- Holds the foot of a camera mast on a small robot and passes its load to two motor brackets.
- Datum: midway between the mast's posts, at the underside of the main deck; x across, y rearward.
- Posts: 9.97 mm diameter, at x = ±11, y = 0, each tapped M4 from below.
- Bracket tops lie 10 mm below the deck, from x = 142.5 to the side walls at 162.5, 52 mm wide, with M4 screws at (±151, ±20) coming down through the deck.
- Other parts on the deck want M4 threads at (±60, 13), and M3 threads at x = ±100.5 and ±111.5, y = 15.
- Room: a battery behind y = 25.5; sheet flanges ahead of y = -9 between x = 36 and 122; motors 18.5 mm below the deck.
- Load: 150 N rearward, 100 mm above the deck's underside.
- Needed: 60 a year.

A push on the mast twists whatever its posts stand in. I fill the 10 mm between deck and brackets with a solid bar of 6061-T6, 30 mm wide from y = -8 to 22, which just fits between flanges and battery. Its ends widen to 52 mm to cover the brackets' screws.

Each half takes about 7.9 N m of twist. Shear is 7,900 / (0.267 x 30 x 10²) = 10 MPa, and the bar turns about a quarter of a degree, or 0.5 mm at the camera.

The posts stand in sockets 7 mm deep with a 0.5 mm lead-in, and an M4 screw from below draws each one home. Even without the screw's help, the socket's wall sees 6 x 7,900 / (10 x 6.5²) = 112 MPa, under the alloy's yield.

The laser cuts the outline from 10 mm plate. Sockets and threads are milled, because the posts need a close fit. Two more M4 threads at (±133, 16) hold the beam to the deck before both go onto the robot.

The model, in build123d:

```python
"""Cross beam. Under the main deck; the posts stand in its sockets, and it takes a push on the mast to the two motor brackets.

z is measured up from the floor: the deck's underside, the brief's datum, is at z = 102.
"""

from build123d import *

DECK_Z = 104
THIN = 2
WALL_TOP = DECK_Z - THIN
HOOD_Y = (22, 127)
BEAM, BEAM_Y, BEAM_END_X = 10, (-8, 22), (124, 161)  # under the mast
CLEAR = {2.5: 2.8, 3: 3.4, 4: 4.5, 5: 5.5}
BRACKET_WIDTH = 52
BRACKET_TOP = WALL_TOP - BEAM
BRACKET_SCREW = (151, 20)
LEAD_IN = 0.5
POST_X = 11
POST_D = 10
POST_SOCKET = 7
BOX_X = 106
CARRIER_Y = 4
UP = (0, 0, 1)
DOWN = (0, 0, -1)
FLIP = Rot(180, 0, 0)


def seats(points, z, way=UP):
    """Places of screw heads on a level face; the heads point the given way."""
    return [Pos(x, y, z) * (FLIP if way == DOWN else Location()) for x, y in points]


def both(*points):
    """Points on the left, and their images on the right."""
    return [(side * x, y) for side in (1, -1) for x, y in points]


def four(size, at=(0, 0)):
    """The corners of a hole pattern."""
    return [(at[0] + i * size[0] / 2, at[1] + k * size[1] / 2) for i in (1, -1) for k in (1, -1)]


BRACKET_POINTS = four([2 * size for size in BRACKET_SCREW])
BRACKET_DECK_SCREWS, BEAM_SCREWS = seats(BRACKET_POINTS, DECK_Z), seats(both((133, 16)), DECK_Z)
HOOD_FRONT_SCREWS, HOOD_REAR_SCREWS = (seats(both((60, y)), DECK_Z + THIN) for y in (HOOD_Y[0] - 9, HOOD_Y[1] + 9))
POST_SCREWS = seats(both((POST_X, 0)), BRACKET_TOP, DOWN)
CARRIERS = seats(both((BOX_X, CARRIER_Y)), DECK_Z)
CARRIER_HOLES = both((5.5, 11))
CARRIER_SCREWS = [carrier * Pos(x, y, THIN) for carrier in CARRIERS for x, y in CARRIER_HOLES]


def outline(plane, points):
    """A polygon on a plane; a third number rounds that corner."""
    with BuildSketch() as shape:
        Polygon(*[p[:2] for p in points], align=None)
        for x, y, radius in (p for p in points if len(p) == 3):
            fillet(shape.vertices().sort_by_distance((x, y, 0))[0], radius)
    return plane * shape.sketch


def panel(plane, points, thickness):
    """Adds a flat of sheet on a plane."""
    extrude(outline(plane, points), thickness, dir=plane.z_dir)


def pierce(places, diameter, reach=6):
    """Holes through the sheet at these places."""
    with Locations(*places):
        Cylinder(diameter / 2, 2 * reach, mode=Mode.SUBTRACT)


(inner, outer), end = BEAM_END_X, BRACKET_WIDTH / 2
half = [(inner, BEAM_Y[0], 5), (inner, -end, 2), (outer, -end, 2), (outer, end, 2), (inner, end), (inner - 10, BEAM_Y[1])]
with BuildPart() as beam:
    panel(Plane.XY.offset(BRACKET_TOP), half + [(-p[0], *p[1:]) for p in half[::-1]], BEAM)
    with Locations(*seats(both((POST_X, 0)), WALL_TOP)):
        CounterSinkHole(POST_D / 2, POST_D / 2 + LEAD_IN, POST_SOCKET, 90)
    pierce(POST_SCREWS + BRACKET_DECK_SCREWS, CLEAR[4], 2 * BEAM)
    pierce(BEAM_SCREWS + HOOD_FRONT_SCREWS, 4, 2 * BEAM)
    pierce(CARRIER_SCREWS, 3, 2 * BEAM)

result = beam.part
```
